Our cold trap freezes solvent vapour in a glass flask that stands in two litres of ethanol at about -50 °C. You design the vessel that holds this bath. A leak would run into the cabinet.

Datum: top of the cabinet's deck, trap axis.

- Flask: 150 mm across, 173 mm high, top at -25 mm under a foam cover. It stands on a cushion 100 mm across and 3 mm thick. Flask and cushion displace 2.64 L.
- Mouth: a rubber rim of 190 mm diameter is squeezed into it.
- Deck: underside at -2 mm, with a 190 mm hole. A foam ring, 208 to 224 mm in diameter and 4 mm thick, keeps your cold metal off it and should be squeezed by 1 mm.
- Outside: an 8 mm copper cooling coil, its turns 27 mm apart, must touch the wall and fit within insulation of 208 mm bore.
- Below: a foam base, its top at -202 mm, carries the vessel.

The flask alone is under vacuum. Yearly need: 300.

One seamless piece is the safest way to keep ethanol out of the cabinet, so the well is spun from 1 mm stainless 304. This steel stays tough at -50 °C, resists ethanol and can be soldered to the coil. Its poor conduction hardly matters straight through 1 mm: 55 W through 0.1 m² of wall costs 55 × 0.001 / (15 × 0.1) = 0.04 K if spread evenly. Along the wall it does count: the coil touches only in lines 27 mm apart, and heat from midway runs 13.5 mm through the thin steel, which costs 550 W/m² × 0.0135² / (2 × 15 × 0.001) = 3.3 K. The coil must run colder than the bath by this and by the drop in the ethanol at the wall: unstirred, it passes on only about 80 W/(m² K), which costs roughly 550 / 80 = 7 K more.

The wall is 191 mm across outside. With the 8 mm coil around it, that just fits the 208 mm insulation. The 189 mm bore grips the rubber rim and leaves 19.5 mm of ethanol around the flask.

The floor lies at -201 mm, which is cover, flask and cushion added up. Filled, the bath stands (2.0 + 2.64) L / 281 cm² = 165 mm deep, about 11 mm below the cover.

A flange 224 mm across, its top at -5 mm, squeezes the foam ring from 4 to 3 mm. Both bends have an inside radius of 5.5 mm, because spinning needs rounded corners.

The part in build123d (millimetres):

```python
"""Trap well."""

from build123d import *

T = 2
WELL_R = 95
WELL_H = 200
WELL_FLANGE = 112
WELL_BEND = 6
WELL_TOP = -T - 3


def strip(line, t, radius=None):
    """Section of sheet about its middle line, which bends by radius; if none is given, the inside radius is one thickness."""
    with BuildSketch() as section:
        with BuildLine():
            FilletPolyline(*line, radius=radius or 1.5 * t)
        trace(line_width=t)
    return section.sketch


with BuildPart() as well:
    with BuildSketch(Plane.XZ):
        add(strip([(0, -WELL_H - 1.5), (WELL_R, -WELL_H - 1.5), (WELL_R, WELL_TOP - 0.5), (WELL_FLANGE, WELL_TOP - 0.5)], 1, WELL_BEND))
    revolve(axis=Axis.Z)

result = well.part
```
